In a pool robot's roller drive, a small gear motor has threaded holes only in its front face, and these are out of reach once it stands in its housing. This part joins the motor to the housing.

From the motor's axis, in mm:
- Motor: gearbox 25 across; boss 7 across and 2.5 high; two M3 holes, 5 deep, at 8.5 each side.
- Housing: two posts, 5.5 across, at 16 each side, square to the M3 holes, with pilots for 2.9 mm screws. They are driven past the gearbox; heads 5.5 across.
- The boss must reach through and centre itself in the housing's collar, 1.2 deep. The collar ends 0.3 below the posts' tops.
- Everything stays inside a 39.8 circle.

The torque is 0.2 N m at most. It leaves by a pinion on the motor's shaft: pitch circle 25.5, teeth of 20 degrees, their middle 16 in front of the motor's face. The air is damp. 20,000 a year.

The boss is 2.5 mm high and must still cross a gap of 0.3 and enter the collar by 1.2, which leaves 1 mm for this part. That rules out a moulded plate and suggests sheet: 316, 1 mm thick, stamped complete in one stroke of a compound die. It needs no coating in damp air.

The load is light. 0.2 N m over posts 32 mm apart is about 6 N at each. The pinion's teeth also push sideways, with 0.2 N m / 12.75 mm / cos 20° = 17 N. The collar takes the push, but 16 mm of lever leaves a tilt of up to 0.27 N m for the plate. At worst it rocks the plate about the line through both posts, with 0.135 N m at each. Over half a post's width, 2.75 mm, that pulls on each screw with about 50 N. In the 8.2 mm of metal beside a post's hole it makes about 50 MPa of shear, and soft 316 yields at about 120.

The middle hole is 7.2 mm, loose on the boss, so that the housing and not the plate centres the motor. Four 3.2 mm holes take the screws. The plate is 28 mm wide at the motor's screws and tapers to 7 mm beyond the posts, which keeps its ends inside the 39.8 mm circle. At least 1.6 mm of metal stays outside each post's hole, more than the thickness, so the punches leave clean edges. The corners have 2 mm radii.

The model, in FreeCAD:

```python
"""Motor plate."""

import FreeCAD as App
import Part
from FreeCAD import Vector

MOTOR_PLATE_T = 1
MOTOR_POST = 16
GEAR_MOTOR = (25, 21, 24.4, 19, 7, 2.5, 17)  # gearbox and length, can and length, boss and height, M3 pitch


def both(places):
    return [(side * x, y) for x, y in places for side in (1, -1)]


def motor_plate_holes():
    """x, y and diameter."""
    return [(0, 0, GEAR_MOTOR[4] + 0.2), *((x, y, 3.2) for x, y in both([(GEAR_MOTOR[6] / 2, 0)])), (0, MOTOR_POST, 3.2), (0, -MOTOR_POST, 3.2)]


MOTOR_PLATE = [(14, -4), (14, 4), (3.5, MOTOR_POST + 3.2), (-3.5, MOTOR_POST + 3.2), (-14, 4), (-14, -4), (-3.5, -MOTOR_POST - 3.2), (3.5, -MOTOR_POST - 3.2)]  # corners, each R2

outline = Part.makePolygon([Vector(x, y, 0) for x, y in MOTOR_PLATE + MOTOR_PLATE[:1]])
plate = Part.Face(outline).extrude(Vector(0, 0, MOTOR_PLATE_T))
corners = [e for e in plate.Edges if abs(e.CenterOfMass.z - MOTOR_PLATE_T / 2) < 0.01]
plate = plate.makeFillet(2, corners)

holes = [Part.makeCylinder(d / 2, MOTOR_PLATE_T + 2, Vector(x, y, -1)) for x, y, d in motor_plate_holes()]
plate = plate.cut(holes)

result = plate
Part.show(result)
```
